- One of a pair that holds an end of the tilt actuator under a patient table; each table has two pairs.
- Datum: the pin's axis. The pin is 22 mm, hardened, and must sit without play.
- The lug stands on a flat steel plate 27 mm from the axis.
- The actuator's eye, 44 mm across and 36 mm wide, turns between the two lugs: by about 2 degrees at the lower end, and by up to 19 at the upper end, where the lugs tilt with the table.
- At the lower end the actuator's gearbox begins 28 mm beyond the axis, over the lugs.
- Load: 20 kN per pair, pull or push, with a factor of three against yielding.
- The two holes of a pair must line up.
- Enclosed and dry.
- 1,600 a year.

Each lug takes 10 kN. I cut it from 12 mm S355, which welds well to the plate under it.

It tapers from 64 mm at the foot to 40 mm at the top. Beside the hole about 29 mm of width is left: 10,000 / (29 × 12) = 29 MPa. Over the hole there are 11 mm, and tearing out along two planes gives 10,000 / (2 × 11 × 12) = 38 MPa. Three times the first is 87 MPa, far under the yield of 355 MPa; three times the second is 114 MPa, and S355 yields in shear at about 205 MPa.

The top ends 22 mm over the axis with 18 mm corner radii, so the gearbox passes with 6 mm to spare when the actuator stands straight.

Welding pulls the pair out of line. So the hole is reamed to 21.98 mm afterwards, through both lugs in one pass, and the 22 mm pin then presses in lightly. Cut at that finished size, the hole would leave the reamer nothing to take. So the model has it at 20 mm, as it is cut before welding, and both lugs are opened in line to 21.7 mm ahead of the reamer: that cleans up a hole that welding has pulled up to 0.85 mm off the line. The stresses above are for the finished hole.

The model, in OpenSCAD:

```openscad
// Ram lug.

$fn = 96;

CHEEK_T = 12;
PIN_D = 22;
PIN_ROUGH = PIN_D - 2;  // as cut; once welded, both lugs are opened in line to 21.7 and reamed to 21.98
LUG_RISE = 27;

FOOT = 32;   // half width at the foot
HEAD = 20;   // half width at the head, to the sharp corner
TOP = 22;    // head above the pin
HEAD_R = 18;

// From a sharp head corner to where its rounding starts
reach = HEAD_R * tan(45 - atan((FOOT - HEAD) / (TOP + LUG_RISE)) / 2);

module cheek() {
    hull() {
        polygon([[-FOOT, -LUG_RISE], [FOOT, -LUG_RISE], [0, TOP]]);
        for (side = [-1, 1])
            translate([side * (HEAD - reach), TOP - HEAD_R])
                circle(r = HEAD_R);
    }
}

rotate([90, 0, 90])
    linear_extrude(height = CHEEK_T, center = true)
        difference() {
            cheek();
            circle(d = PIN_ROUGH);
        }
```
